A planetary reducer has to hang centrally inside a gripper's aluminium head, and this piece joins them, 600 times a year. Taking the reducer's face as z = 0, its nose is 15.97 across and 2 high, and it has four M3 threads, 4 deep, at 13 from the axis on the diagonals; the head has a 45 mm bore above with M3 threads at x = ±19.5, driven from below, and a pinion turns on the axis from z = 5.2. The reaction torque reaches 2.23 N m.

The pinion must run true to the head, so this plate is a centring ring before it is a bracket. Outer rim and nose bore are turned in one chucking from 6061: 44.97 to fit the 45 bore, and 16 for the nose.

It is 3 thick. That covers the 2 mm nose, stays 2.2 below the pinion and leaves about 1.2 of straight hole under the countersinks. The four reducer screws go in from above, and their heads are sunk 0.15 below the surface so that the plate seats flat in the head.

Two plain holes at ±19.5 take the screws into the head. If friction under the heads were lost, 2.23 N m would put 2.23/(2 × 0.0195) = 57 N of shear on each, so two are enough.

CAD program (CadQuery, mm):

```python
"""Reducer plate. Origin in the middle of the face that lies on the reducer."""

import math
import cadquery as cq

CLEAR = {2: 2.4, 2.5: 2.9, 3: 3.4, 6: 6.6}
SUNK_D = {2.5: 5.6, 3: 6.72, 6: 13.6}
EDGE = 0.3  # broken edges and small lead-ins
NOSE_D = 16
FACE_BOLT_R = 13
MOUNT_D, MOUNT_T, MOUNT_BOLT_R, MOUNT_FIT, FACE_SCREW_SUNK = 45, 3, 19.5, 0.03, 0.15


def polar(r, *angles):
    return [(r * math.cos(math.radians(a)), r * math.sin(math.radians(a))) for a in angles]


REDUCER_SCREWS = polar(MOUNT_BOLT_R, 0, 180)
FACE_SCREWS = polar(FACE_BOLT_R, *range(45, 360, 90))

plate = (
    cq.Workplane("XY")
    .circle((MOUNT_D - MOUNT_FIT) / 2)
    .circle(NOSE_D / 2)
    .extrude(MOUNT_T)
    .edges("%CIRCLE")
    .chamfer(EDGE)
    .faces(">Z")
    .workplane(origin=(0, 0, MOUNT_T))
    .pushPoints(REDUCER_SCREWS)
    .hole(CLEAR[3])
    .faces(">Z")
    .workplane(origin=(0, 0, MOUNT_T))
    .pushPoints(FACE_SCREWS)
    .cskHole(CLEAR[3], SUNK_D[3] + 2 * FACE_SCREW_SUNK, 90)
)

result = plate
```
